- Covers a floor-standing laser cabinet and ties its four corner posts together.
- Datum: the middle of the cabinet's top, 530 mm above the floor; x to the right and y to the rear, seen from the front.
- Posts: steel box tube. Their outer faces span 552.2 mm in x and 774.2 mm in y, and their tops lie 3.9 mm below the datum.
- Upper rails between the posts, at the front and sides, have their top edge 54 mm below the datum; removable panels start just beneath.
- At the rear, a fixed panel lies flush with the posts' outer faces, runs up to their tops, and is welded to the lid.
- A signal tower with an M22 stem stands at (214, −325).
- A 78 × 44 mm rating plate goes on the front edge.
- Dust and scale fall on it. 20 a year.

A shallow pan with its corners welded shut at the top does all of this: one sheet of 1.9 mm DC01, laser-cut and folded down on four sides. It fits over the posts, which makes it 556 × 778 mm outside, and is welded to them, so it squares the frame.

The flanges are 54 mm high and end level with the top rails, which close the small gap down to the panels from behind. Below the bend's 3.9 mm outer radius, that leaves 50 mm of flat face at the front, enough for the 44 mm rating plate.

The bends have a 2 mm inner radius, and each corner is relieved by 3 mm so that the folds don't tear into each other. Below the relief the flanges run on and close to about 0.7 mm. An open relief is a gap about 7 mm square in the top, right over the open end of a post, and dust and scale fall through it into the cabinet. So all four are welded shut over a copper block, which keeps the inside clear for the posts, and ground flush before the lid is fitted and painted. The only hole is 22.3 mm, for the signal tower.

CAD program (FreeCAD, mm):

```python
"""Cabinet lid, drawn upside down: the origin is the middle of its top face, z runs down and y to the front."""

import math
import FreeCAD as App
import Part
from FreeCAD import Vector

X, Y, Z = Vector(1, 0, 0), Vector(0, 1, 0), Vector(0, 0, 1)

CABINET_X = 278
CABINET_Y = 389
SHEET = 1.9
BEND_R = 2
RELIEF = 3
LID_HIGH = 54
KNEE = SHEET + BEND_R
LAMP_AT = (214, -325)
DEVICE_HOLE = 22.3
PAN_SIDES = [(0, CABINET_X, CABINET_Y), (90, CABINET_Y, CABINET_X), (180, CABINET_X, CABINET_Y), (270, CABINET_Y, CABINET_X)]     # turn, how far out, half the length


def flange_halves(half):
    """Half the length of a flange in its bend, and above the relief where it closes the corner."""
    return half - KNEE - RELIEF, half - SHEET - 0.5


def bend_section(start, out, y):
    """The bend's section in (x, z), as a face at y."""
    def spot(x, z):
        return Vector(x, y, z)

    def on_bend(r):
        return spot(out - KNEE + r * math.sqrt(0.5), KNEE - r * math.sqrt(0.5))

    top = KNEE + RELIEF
    edges = [
        Part.LineSegment(spot(start, 0), spot(out - KNEE, 0)),
        Part.Arc(spot(out - KNEE, 0), on_bend(KNEE), spot(out, KNEE)),
        Part.LineSegment(spot(out, KNEE), spot(out, top)),
        Part.LineSegment(spot(out, top), spot(out - SHEET, top)),
        Part.LineSegment(spot(out - SHEET, top), spot(out - SHEET, KNEE)),
        Part.Arc(spot(out - SHEET, KNEE), on_bend(BEND_R), spot(out - KNEE, SHEET)),
        Part.LineSegment(spot(out - KNEE, SHEET), spot(start, SHEET)),
        Part.LineSegment(spot(start, SHEET), spot(start, 0)),
    ]
    return Part.Face(Part.Wire([e.toShape() for e in edges]))


floor_x, floor_y = CABINET_X - KNEE - RELIEF, CABINET_Y - KNEE - RELIEF
sheet = Part.makeBox(2 * floor_x, 2 * floor_y, SHEET, Vector(-floor_x, -floor_y, 0))

sides = []
for turn, out, half in PAN_SIDES:
    (short, long), start = flange_halves(half), out - KNEE - RELIEF
    bend = bend_section(start, out, -half - 1).extrude(Y * (2 * half + 2))
    # the sheet's bend ends at short; from there to the mitre it is weld, which fills the relief and is ground flush
    corners = [(start, -short), (out + 1, -half - 1), (out + 1, half + 1), (start, short), (start, -short)]
    mitre = Part.Face(Part.makePolygon([Vector(x, y, -1) for x, y in corners])).extrude(Z * (LID_HIGH + 1))
    flange = Part.makeBox(SHEET, 2 * long, LID_HIGH - KNEE - RELIEF, Vector(out - SHEET, -long, KNEE + RELIEF))
    sides += [s.rotated(Vector(0, 0, 0), Z, turn) for s in (bend.common(mitre), flange)]

sheet = sheet.multiFuse(sides).removeSplitter()
sheet = sheet.cut(Part.makeCylinder(DEVICE_HOLE / 2, 4, Vector(LAMP_AT[0], -LAMP_AT[1], -1)))

result = sheet.removeSplitter()
Part.show(result)
```
